The holder carries a quadcopter's video camera, looking forward (-y) and 20° up. It stands on three posts with tops at height 0, at (0, -18) and (±18, 0) mm from the craft's centre. M1 × 4 screws come down into them and want 2.5 mm of thread. A receiver lies 0.9 mm below, on foam tape 1.5 mm thick.

The camera is a pack of two boards, 14.8 × 12 mm and 5.1 mm deep. Small parts on its front reach 6.6 mm from the middle, and a 10 mm lens barrel stands 8 mm forward. An antenna tab, 4.4 mm wide and 2.4 mm off centre toward -x, rises 2.8 mm above the rear board. Behind the tab stands the antenna, 4.4 mm thick, and a button sits behind the board's upper corner, 4.5 to 7.3 mm from the middle toward +x. The camera should go in and out without screws. An upside-down landing puts 10 N on top. The shop's moulds have two halves and no slides; 300 holders are needed a year.

TPU of 95 Shore A lets one moulding grip the camera and absorb the landing. The hood's pocket is 14.5 × 11.7 mm, 0.15 mm a side too small, so it stretches round the boards. They enter from behind and stop on a rim 0.4 mm wide at each side of a 13.7 mm window, which clears the lens and the small parts. Three lips, 0.6 mm high, snap behind the rear board and press it forward by 0.1 mm.

Three tapering legs, 1.5 mm thick, leave the screws their 2.5 mm of thread. A pedestal and a wider saddle carry the hood on them. They do not keep it off the receiver in a landing: with TPU at about 70 MPa, and free lengths of 10.6 mm at the sides and 8.8 mm in front, the three legs together give about 4 N/mm, so the 0.9 mm is used up at about 3.6 N. Under 10 N the holder comes down on the receiver, and the foam must take the rest. How far the legs sag under 10 N, and whether the receiver bears it, is to be tested.

The mould draws along the lens. The hood's outside has 0.5° of draft, and the antenna's notch widens rearward at 3° a side, so that the halves shut without rubbing. The lips' front faces are formed through the window. The foot holes lie across the draw and are drilled.

The part in CadQuery (millimetres):

```python
"""Camera holder."""

import math
import cadquery as cq

frame_clear_d = 1.2
standoff_at = 18
standoff_places = [(0, -standoff_at), (standoff_at, 0), (-standoff_at, 0)]
leg_t, leg_end_r, front_leg_half_w, side_leg_half_w, leg_fillet, edge_break = 1.5, 2.2, 4.2, 3.4, 2, 0.3
camera_tilt, hood_y, hood_z = 20, -5.9, 6
hood_w, hood_h, hood_d, hood_r, roof_d, roof_clip = 18.6, 15.3, 9.3, 0.9, 10.3, 2.3
window_w, window_h, window_z, window_d = 14, 12, 2.2, 2  # with the camera in
hood_grip = 0.15  # a side: the hood stretches round the camera's boards
mould_draft = 0.5
shut_off_draft = 3  # where the mould's halves slide shut on each other, as above the antenna's notch
pedestal_w, pedestal_front, pedestal_rear, pedestal_h = 4.6, -8.3, 2.8, 4.4
saddle_w, saddle_l = 13, 4.8
guard_x, guard_d, guard_notch_d, guard_rib_w, guard_r, guard_blend = -2.4, 8.8, 7, 1.7, 0.4, 0.4
guard_front, guard_rear = (5.4, 4.4, 2.3, 0.2), (11, 8.6, 4.6, 0.6)  # width at the root and at the top, height, depth of the trough
antenna_slot_w, tab_clear = 5.2, 0.4
barb_h, barb_land, barb_press = 0.6, 0.5, 0.1  # square-faced lips behind the camera keep it against the window's rim
barbs = [(-6, 6, -1), (-6.5, -5.2, 1), (0.4, 4.2, 1)]  # from x, to x, on the floor (-1) or the roof (1)
camera_w, camera_board_t = 14.8, 0.8
transmitter_y = 6.3
tab_top = 17
camera_back, pocket_z = transmitter_y + camera_board_t, window_z + window_h / 2
pocket_w, pocket_h = camera_w - 2 * hood_grip, window_h - 2 * hood_grip


def facing(y, z=0.0, x=0.0):
    """A plane across y, whose sketch has x across and z up; it extrudes toward -y."""
    return cq.Workplane("XZ", origin=(x, y, z))


def guard_section(root_w, top_w, height, trough):
    """The antenna guard across the hood's roof: a hump with a rib along each edge, whose flanks sweep into the roof."""
    top, edge, root = hood_h + height, top_w / 2, hood_h - 0.2
    foot, sagitta = root_w / 2 + guard_blend, guard_blend * height / guard_rear[2]
    outline = (
        cq.Workplane()
        .moveTo(foot, root)
        .sagittaArc((edge, top), sagitta)
        .lineTo(edge - 0.6 * guard_rib_w, top)
        .lineTo(edge - guard_rib_w, top - trough)
        .lineTo(guard_rib_w - edge, top - trough)
        .lineTo(0.6 * guard_rib_w - edge, top)
        .lineTo(-edge, top)
        .sagittaArc((-foot, root), sagitta)
        .close()
    )
    return cq.Sketch().face(outline.val()).vertices(">Y").fillet(guard_r)


def tapered_bar(x, z, width, height, tip_y, root_y):
    """Along y: of that section at its tip, and wider toward its root by the shut-off draft."""
    spread = 2 * abs(root_y - tip_y) * math.tan(math.radians(shut_off_draft))
    return (
        facing(tip_y, z, x)
        .rect(width, height)
        .workplane(offset=tip_y - root_y)
        .rect(width + spread, height + spread)
        .loft(ruled=True)
    )


def antenna_notch():
    return tapered_bar(guard_x, hood_h, antenna_slot_w, hood_h, guard_notch_d, roof_d)


def make_hood():
    """Unstretched."""
    floor, roof = pocket_z - pocket_h / 2, pocket_z + pocket_h / 2
    outline = cq.Sketch().rect(hood_w, hood_h).vertices().fillet(hood_r)
    rim = facing(guard_d, hood_h / 2).placeSketch(outline).extrude(guard_d - hood_d)
    hood = (
        facing(guard_d, hood_h / 2)
        .placeSketch(outline)
        .extrude(guard_d, taper=mould_draft)
        .union(rim)
        .faces("<Y")
        .edges()
        .chamfer(edge_break)
    )

    edge = hood_w / 2 - hood_r
    eave = (
        cq.Workplane(origin=(0, 0, roof))
        .polyline([(-edge, hood_d), (edge - roof_clip / 2, hood_d), (edge - roof_clip, roof_d), (-edge, roof_d)])
        .close()
        .extrude(hood_h - roof)
    )
    guard = (
        facing(guard_d, 0, guard_x)
        .placeSketch(
            guard_section(*guard_rear),
            guard_section(*guard_front).moved(cq.Location((0, 0, guard_d - edge_break))),
        )
        .loft(ruled=True)
    )
    hood = hood.union(eave).union(guard)

    window = cq.Workplane(origin=(0, 0, pocket_z)).box(
        window_w - 2 * hood_grip, roof_d, pocket_h, centered=(True, False, True)
    )
    pocket = cq.Workplane(origin=(0, window_d, pocket_z)).box(
        pocket_w, roof_d, pocket_h, centered=(True, False, True)
    )
    antenna_slot = cq.Workplane(origin=(guard_x, transmitter_y - tab_clear, floor)).box(
        antenna_slot_w, roof_d, tab_top + tab_clear - floor, centered=(True, False, False)
    )
    hood = hood.cut(window).cut(pocket).cut(antenna_slot).cut(antenna_notch())

    for start, end, side in barbs:
        face, wall = camera_back - barb_press, pocket_z + side * pocket_h / 2
        barb = (
            cq.Workplane("YZ", origin=(start, 0, 0))
            .polyline([(face, wall), (hood_d, wall), (face + barb_land, wall - side * barb_h), (face, wall - side * barb_h)])
            .close()
            .extrude(end - start)
        )
        hood = hood.union(barb)
    return hood


def make_leg(place, half):
    """From the middle out to a standoff, with a round end."""
    x, y = place
    return (
        cq.Workplane()
        .moveTo(0, -half)
        .lineTo(standoff_at, -leg_end_r)
        .threePointArc((standoff_at + leg_end_r, 0), (standoff_at, leg_end_r))
        .lineTo(0, half)
        .close()
        .extrude(leg_t)
        .rotate((0, 0, 0), (0, 0, 1), math.degrees(math.atan2(y, x)))
    )


hood = make_hood().rotate((0, 0, 0), (1, 0, 0), -camera_tilt).translate((0, hood_y, hood_z))
under = lambda y: hood_z - (y - hood_y) * math.tan(math.radians(camera_tilt)) + 0.3  # just inside the hood's floor
saddle_front = pedestal_rear - saddle_l
pedestal = [(hood_y + 0.6, under(hood_y + 0.6)), (pedestal_front + 0.5, pedestal_h), (pedestal_front, leg_t), (pedestal_front, 0)]
saddle = [(saddle_front, under(saddle_front)), (saddle_front, 0)]

front_leg, right_leg, left_leg = [
    make_leg(place, half)
    for place, half in zip(standoff_places, (front_leg_half_w, side_leg_half_w, side_leg_half_w))
]
holder = (
    right_leg.union(left_leg)
    .union(front_leg)
    .edges("|Z")
    # the hollow corners between the front leg and the side legs
    .filter(lambda e: abs(e.Center().x) < front_leg_half_w and -side_leg_half_w < e.Center().y < 0)
    .fillet(leg_fillet)
    .faces(">Z")
    .edges()
    .chamfer(edge_break)
)

for front, width in ((pedestal, pedestal_w), (saddle, saddle_w)):
    drafted = facing(side_leg_half_w).rect(width, 2 * hood_h).extrude(standoff_at, taper=2 * mould_draft)
    support = (
        cq.Workplane("YZ")
        .polyline([(side_leg_half_w, 0), (pedestal_rear, under(pedestal_rear)), *front])
        .close()
        .extrude(width / 2, both=True)
        .intersect(drafted)
    )
    holder = holder.union(support)

holder = holder.union(hood)
screw_holes = cq.Workplane().pushPoints(standoff_places).circle(frame_clear_d / 2).extrude(leg_t)

result = holder.cut(screw_holes)
```
